This connector joins one end of a transformer's 5 A winding, a 1.8 mm copper wire soldered on from the side or from below, to the customer's wiring. It must take two copper wires of 1.5 to 4 mm², one from the front and one from the back on a common axis, each pressed by an M3 x 8 screw with a ball end that is driven from above. The plastic pocket is 6 mm wide and 20.5 mm long, and reaches 6.25 mm above and 4.25 mm below the wire axis; two go into each transformer, so 20,000 a year.

Two wires and a soldered lead meet in one conductor, so a solid block is simplest. Free-cutting brass bar of 10 x 5.5 mm is sawn to 20 mm, drilled, tapped and nickel-plated. No tool is needed beyond a drilling jig.

Each end has a 3.3 mm bore, 7 mm deep, which passes a 4 mm² wire and leaves 1.1 mm of brass on either side. The bores are blind, so neither wire can push the other out. The 3 mm ball end leaves only 0.15 mm a side in the bore, too little for a strand to slip past.

The screws sit 6 mm from the middle. The wire axis is 6 mm below the top, which leaves 4.35 mm of thread above the bore, more than eight turns. The middle stays solid for about 4 mm, and 2 mm holes there take the lead from the side or from below.

The part in build123d (millimetres):

```python
"""Terminal. A pillar terminal with a blind bore at each end; the origin lies between them."""

from build123d import *

TERMINAL_W, TERMINAL_H, TERMINAL_L, TERMINAL_TOP = 5.5, 10, 20, 6
WIRE_BORE, BORE_DEPTH = 3.3, 7  # pillar terminal for 1.5 to 4 mm2; no strand passes beside the screw
DRILL_POINT = 0.3 * WIRE_BORE
LEAD_HOLE = 2
SCREW_D = 3
SCREW_Y = 6
BELOW = (Align.CENTER, Align.CENTER, Align.MAX)

with BuildPart() as terminal:
    with Locations((0, 0, TERMINAL_TOP)):
        Box(TERMINAL_W, TERMINAL_L, TERMINAL_H, align=BELOW)
    with BuildSketch():
        r, end = WIRE_BORE / 2, TERMINAL_L / 2
        Polygon((0, end), (0, end - BORE_DEPTH - DRILL_POINT), (r, end - BORE_DEPTH), (r, end), align=None)
        mirror(about=Plane.XZ)
    revolve(axis=Axis.Y, mode=Mode.SUBTRACT)
    with Locations((0, -SCREW_Y, TERMINAL_TOP), (0, SCREW_Y, TERMINAL_TOP)):
        Hole(SCREW_D / 2, TERMINAL_TOP)
    with Locations(Plane.YZ):  # solder holes in the solid middle, for a lead from the side or from below
        Hole(LEAD_HOLE / 2)
    Cylinder(LEAD_HOLE / 2, TERMINAL_H, align=BELOW, mode=Mode.SUBTRACT)

result = terminal.part
```
